Moving half of a hand clamp that holds a drone's thruster on a rail. Zero is the rail's crest on its centre line; x points away from the rail, z toward the knob, mm.

The rail's 45° flank runs from x -6, z 8.5 to x -3, z 11.5; the crest's edge is at z 11.5. The jaw pulls on this flank.

The clamp's body has a bed at z 10.4 and a wall at x 17.9. In the bed, at each side from y ±10.2 outward, is a slot from x 11.5 to 17.9 with its floor at z 1.5; its top edge at x 11.5 is bevelled 0.8 mm. An M5 thumb screw at x 7 pulls down with 460 N through a 15 mm washer at z 20. Two 4 mm springs at x 7, y ±13 lift the jaw 6 mm when the screw is undone; it must stay guided. The body is 34 wide.

100 a year, in fresh water, opened with wet hands.

The jaw works as a lever. Two heels stand on the slots' floors at about x 14.5, the screw pulls at x 7, and the hook bears on the rail near x -4.2. The hook's share is 460 x 7.5 / 18.7, about 184 N. To let the jaw rock, its underside stays 0.8 mm off the bed.

I print it in PA12 on its side. The layers then follow the hook's profile, and the load doesn't try to peel them apart. The hook runs the full 34 mm width, is about 8 mm thick at the root, and has 1.7 mm radii in its corners. Its nose is bevelled so that it finds the flank.

The heels reach 9.7 mm below the jaw's underside. With the jaw lifted 6 mm, 2.9 mm still stands in the slots, so it can't twist or fall out of line. They have gussets at the root and chamfered tips. The screw passes a 5.5 mm hole.

CAD program (CadQuery, mm):

```python
"""Clamp jaw."""

import cadquery as cq

SIDES = (1, -1)
M5_CLEAR = 5.5
SLIDE = 0.3
LEAD_IN = 0.4
CLAMP_W = 34
CLAMP_H = 40
KNOB_X = 7
JAW_BED = 10.4
HOOK = [(-7.5, CLAMP_H / 2 - 1), (-7.5, 11), (-6, 9), (-5.5, 9), (-2.4, 12.1)]  # its nose has a lead-in; it bears on the dovetail's flank, clear of the crest
HOOK_R = 1.7  # in both corners of the hook's root
HEEL_FROM, HEEL_TO, HEEL_Z, HEEL_Y, HEEL_EDGE = 11.5, 17.5, 1.5, 10.2, 0.8  # two heels, which stay in their slots when the jaw is open
JAW_GAP = 0.8


top, under = CLAMP_H / 2, JAW_BED + JAW_GAP  # it rocks on its heels, so the knob draws its hook onto the rail
root_x, root_z = HOOK[-1]
jaw = (
    cq.Workplane("XZ")
    .polyline(HOOK + [(0, root_z), (KNOB_X / 2, under), (HEEL_TO, under), (HEEL_TO, top), (HOOK[0][0] + 1, top)])
    .close()
    .extrude(CLAMP_W / 2, both=True)
    .edges(
        cq.selectors.NearestToPointSelector((root_x, 0, root_z))
        + cq.selectors.NearestToPointSelector((0, 0, root_z))
    )
    .fillet(HOOK_R)
)
for s in SIDES:  # heels, with a gusset at the root and a lead-in
    heel = (
        cq.Workplane("XZ")
        .workplane(offset=s * CLAMP_W / 2)
        .polyline([(HEEL_FROM - HEEL_EDGE, under), (HEEL_FROM, under - HEEL_EDGE), (HEEL_FROM, HEEL_Z), (HEEL_TO, HEEL_Z), (HEEL_TO, under)])
        .close()
        .extrude(-s * (CLAMP_W / 2 - HEEL_Y - SLIDE))
    )
    jaw = jaw.union(heel)
jaw = jaw.faces("<Z").edges().chamfer(0.6)
jaw = (
    jaw.faces(">Z")
    .workplane(origin=(KNOB_X, 0, top))
    .cskHole(M5_CLEAR, M5_CLEAR + 2 * LEAD_IN, 90)
)

result = jaw
```
